Behind the piston of a 20 mm air cylinder we need a piece that carries the rear bearing ring, closes in the magnet and strikes the cylinder's floor. Take its front face as datum.

In front lies the piston's hub, 12.8 mm across, with a ring magnet of 19 mm round it. The rod's 5.97 mm shank passes through and ends 4.9 mm behind the datum. There it is formed into a head 8 mm wide and 1.5 mm high, which holds the stack together. When retracted, the floor is 6.9 mm behind the datum, and the formed head must not touch it. The air port is a 1.2 mm hole in the bore's wall, centred 1.5 mm ahead of the floor; it must stay open. The bearing ring is 2.5 mm wide, 17.9 mm inside and 19.92 mm outside.

Expect blows of about 3 kN, on the floor at one end of the stroke and under the formed head at the other. We need 600 a year.

The floor and the shank fix the length at 6.9 mm, with a recess 2 mm deep for the formed head. The recess is 10 mm wide and leaves 0.5 mm behind that head, so the spacer strikes the floor and the rod does not.

It is turned from 6061 bar, with the ring's groove and the hole in one chucking so that the bearing runs true to the rod, and left bare. The groove is 2.7 mm wide between two 1 mm lands of 19.7 mm. The ring stands 0.11 mm proud of them and keeps the metal off the bore.

Behind the lands the part narrows to a 14 mm boss, 2.2 mm long. The port's hole ends 2.1 mm ahead of the floor, so it opens into the space round the boss, with only 0.1 mm to spare. The boss strikes the floor on about 62 mm², or 48 MPa. Under the formed head 22 mm² carries the other blow at 136 MPa, the highest stress in the part.

The model, in CadQuery:

```python
"""Spacer."""

import cadquery as cq

LEAD_IN = 0.3
BORE = 20
STROKE = 25
TRAVEL = STROKE + 0.3  # the stroke is held to +1/0, so the stops leave room for the pieces' tolerances
BODY_LENGTH = 54.5
REAR_WALL = 4
BORE_DEPTH = BODY_LENGTH - REAR_WALL
NOSE_LENGTH = 8.7
PISTON_HOLE = 6
PISTON_D, LAND = BORE - 0.3, 1
PISTON_NOSE = 1
PISTON_GROOVE = 2.4
MAGNET_THICK = 4
HUB_LENGTH = MAGNET_THICK + 0.2
PISTON_LENGTH = PISTON_NOSE + 2 * LAND + PISTON_GROOVE + HUB_LENGTH
SPACER_LENGTH = BORE_DEPTH - NOSE_LENGTH - TRAVEL - PISTON_LENGTH
WEAR_ROOT = 17.9
WEAR_WIDTH = 2.5
WEAR_GROOVE = WEAR_WIDTH + 0.2
BOSS_D = 14  # leaves the rear port open when retracted
SWAGE_ROOM_D, SWAGE_ROOM = 10, 2

boss = (
    cq.Workplane("XY")
    .circle(BOSS_D / 2)
    .extrude(-SPACER_LENGTH)
    .faces("<Z")
    .edges()
    .chamfer(LEAD_IN)
)
groove = (
    cq.Workplane("XY", origin=(0, 0, -LAND))
    .circle(BORE / 2)
    .circle(WEAR_ROOT / 2)
    .extrude(-WEAR_GROOVE)
)
spacer = (
    cq.Workplane("XY")
    .circle(PISTON_D / 2)
    .extrude(-(2 * LAND + WEAR_GROOVE))
    .faces("<Z")
    .edges()
    .chamfer(LEAD_IN)
    .cut(groove)
    .union(boss)
    .faces("<Z")
    .workplane(origin=(0, 0, 0))
    .cboreHole(PISTON_HOLE, SWAGE_ROOM_D, SWAGE_ROOM)
    .faces(">Z")
    .edges(cq.selectors.RadiusNthSelector(0))
    .chamfer(LEAD_IN)
)

result = spacer
```
